A pair of these lugs holds the foot of each of the two hydraulic cylinders that tilt a melting furnace.

- Datum: the axis of the foot pin. The steel foot plate on which the lugs stand is 90 below it.
- Pin: 25 diameter, made for 56 over the outer faces of a pair. A 6 mm dowel under its head, 19 below the axis, keeps it from turning.
- Cylinder eye between the lugs: 30 wide, needs about 1 of play on each side.
- The cylinder's barrel, 60 in diameter, begins 29 from the pin axis.
- Motion: the cylinder leans forward from the vertical, by 22 to 34°.
- Load: it pushes with 15.7 kN when the relief valve opens (80 bar on a 50 bore), shared by two lugs.
- Both pin holes of a pair must be in line after welding.
- 240 a year.

The pin's grip of 56 less the eye and its play leaves 12 mm for each lug. I cut them by laser from S355 plate; pin and dowel holes are drilled and reamed through each pair after welding, because the heat would pull finished holes out of line.

The barrel is wider than the gap between the lugs and starts 29 mm from the pin axis. The lug's round top therefore has a radius of 27, which clears the barrel by 2 mm at every angle and leaves 14.5 mm of steel above the pin.

The foot is lopsided on purpose. The cylinder pushes down and to the rear, and the line of its force meets the foot plate 37 to 62 mm behind the pin. So the foot reaches 75 mm back but only 55 forward.

At 7.9 kN a lug, the pin presses on 25 x 12 mm with 26 MPa. Every lug has the 6.6 mm dowel hole, though only the one under the pin's head uses it; one part then serves all four places.

The model, in build123d:

```python
"""Cylinder lug. Each pair is reamed in line in the welded stand."""

from math import acos, atan2, cos, degrees, dist, radians, sin, tan
from build123d import *

CYLINDER_FOOT = (505, 150)  # y and z of the foot pin's axis in the furnace, z from the floor
BASE_H = 50
SOLE_T = 10
SOLE_Z = BASE_H + SOLE_T
PIN_D = 25
KEEPER = (6, 16)
KEEPER_R = 19
FOOT_LUG_T = 12
PX = (1, 0, 0)
PY = (0, 1, 0)
UP = (0, 0, 1)
CUT = Mode.SUBTRACT


def polar(centre, radius, angle):
    return centre[0] + radius * cos(radians(angle)), centre[1] + radius * sin(radians(angle))


def heading(a, b):
    return degrees(atan2(b[1] - a[1], b[0] - a[0]))


def seat(point, way=UP, x_way=None):
    """A place on a face, with z pointing out of it."""
    return Location(Plane(point, x_way or ((0, way[0], 0) if way[0] else (-way[1] if abs(way[1]) == 1 else 1, 0, 0)), way))


def raised(seats, height):
    return [s * Pos(0, 0, height) for s in seats]


def within(outer, inner):
    return [a * b for a in outer for b in inner]


def rounded(corners):
    """A face through corners (u, v), or (u, v, radius) where the corner is round."""
    points, stops, edges = [Vector(c[0], c[1]) for c in corners], [], []
    for k, (corner, p) in enumerate(zip(corners, points)):
        if len(corner) < 3 or not corner[2]:
            stops.append([p])
            continue
        back, on = (points[k - 1] - p).normalized(), (points[(k + 1) % len(points)] - p).normalized()
        half = acos(back.dot(on)) / 2
        leg = corner[2] / tan(half)
        stops.append([p + back * leg, p + (back + on).normalized() * corner[2] * (1 / sin(half) - 1), p + on * leg])
    for this, following in zip(stops, stops[1:] + stops[:1]):
        if len(this) == 3:
            edges.append(Edge.make_three_point_arc(*this))
        if (following[0] - this[-1]).length > 1e-6:
            edges.append(Edge.make_line(this[-1], following[0]))
    return Face(Wire(edges))


def lug(before, centre, radius, after):
    """Corners that lead an anticlockwise outline from one point round a boss to the next."""
    start = heading(centre, before) + degrees(acos(radius / dist(centre, before)))
    return boss(centre, radius, start, start + (heading(centre, after) - degrees(acos(radius / dist(centre, after))) - start) % 360)


def boss(centre, radius, start, end):
    """Two round corners that together give the arc between two angles."""
    quarter = (end - start) / 4
    return [(*polar(centre, radius / cos(radians(quarter)), start + k * quarter), radius) for k in (1, 3)]


def prism(corners, axis, start, end, mode=Mode.ADD):
    """Extrudes an outline along an axis; u and v are y and z along X, x and z along Y, x and y along Z."""
    plane, way = {"X": (Plane.YZ.offset(start), PX), "Y": (Plane.XZ.offset(-start), PY), "Z": (Plane.XY.offset(start), UP)}[axis]
    extrude(plane * rounded(corners), end - start, dir=way, mode=mode)


def rounds(seats, diameter, start, end, mode=Mode.ADD):
    """Cylinders along z of each place."""
    with Locations(*raised(seats, (start + end) / 2)):
        Cylinder(diameter / 2, abs(end - start), mode=mode)


def drill(seats, diameter, depth, above=0):
    rounds(seats, diameter, above, -depth, CUT)


CLEAR = {3: 3.4, 4: 4.5, 5: 5.5, 6: 6.6, 8: 9, 10: 11, 12: 13.5, 16: 17.5}


def across(points, x=0):
    return [seat((x, *p), PX) for p in points]


KEEPER_SEAT = [Pos(0, -KEEPER_R, 0)]  # a dowel under each pin's head keeps the pin from turning

low = SOLE_Z - CYLINDER_FOOT[1]
with BuildPart() as part:
    prism([(-55, low), (75, low), *lug((75, low), (0, 0), 27, (-55, low))], "X", -FOOT_LUG_T / 2, FOOT_LUG_T / 2)
    drill(across([(0, 0)], FOOT_LUG_T / 2), PIN_D, FOOT_LUG_T)
    drill(within(across([(0, 0)], FOOT_LUG_T / 2), KEEPER_SEAT), CLEAR[KEEPER[0]], FOOT_LUG_T)

result = part.part
```
